A meat saw's motor needs a cover over its fan and fins, one for each of 1,000 saws a year. Measured back from the motor's flange face, the fan (132 mm across) ends at 162 mm, the fins (152 mm over their tips) run from 16 to 138 mm, a terminal box beside the motor reaches to 52 mm, and the saw's base ends at 190 mm; three bosses with radial M4 threads stand 66 mm back, 120 degrees apart with one on top, their faces on a 157 mm circle. The fan must draw air in from behind and blow it forwards along the fins, no 12 mm test finger may reach it, and the cover is washed by hand every day with hot water and detergent.

The cover is a round cup with its mouth forwards, spun from 1.5 mm aluminium 5052 and powder coated against the washing. Spinning needs only a former, which suits 1,000 a year better than a set of drawing tools, and the 8 mm corner lets the sheet flow round it.

Its 157 mm bore sits on the bosses and leaves 2.5 mm over the fin tips, so the air stays between the fins. It is 112 mm long: the mouth starts 56 mm behind the flange, 4 mm clear of the terminal box, and the end wall clears the fan by 4.5 mm.

The end has 91 holes of 8 mm, too small for the test finger. Together they open 91 x 50.3 = 4,570 mm². Rings 11 mm apart keep at least 3 mm of metal between holes. Three 4.5 mm holes, 10 mm from the mouth, take the M4 screws.

The part in CadQuery (millimetres):

```python
"""Motor cover. z = 0 is its mouth, 56 mm behind the motor's flange face; z runs back to the closed end, and y points up."""

from math import cos, radians, sin
import cadquery as cq

COVER_D = 160
COVER_R = 8
COVER_L, COVER_T, COVER_SCREW_Z, VENT_D, VENT_PITCH, VENT_RINGS = 112, 1.5, 10, 8, 11, 5  # the air leaves by its open mouth, along the fins


def ring_of(d, count, start):
    return [(d / 2 * cos(a), d / 2 * sin(a)) for a in (radians(start + 360 * k / count) for k in range(count))]


COVER_VENTS = [p for k in range(VENT_RINGS + 1) for p in ring_of(2 * k * VENT_PITCH, max(6 * k, 1), 0)]
COVER_SCREWS = ring_of(COVER_D, 3, 90)

cover = (
    cq.Workplane("XY")
    .circle(COVER_D / 2)
    .extrude(COVER_L)
    .faces(">Z")
    .edges()
    .fillet(COVER_R)
    .faces("<Z")
    .shell(-COVER_T)
)

vents = (
    cq.Workplane("XY", origin=(0, 0, COVER_L))
    .pushPoints(COVER_VENTS)
    .circle(VENT_D / 2)
    .extrude(-2)
)
cover = cover.cut(vents)

for x, y in COVER_SCREWS:
    inward = cq.Plane(origin=(x, y, COVER_SCREW_Z), xDir=(0, 0, 1), normal=(-x, -y, 0))
    cover = cover.cut(cq.Workplane(inward).circle(2.25).extrude(3))

result = cover
```
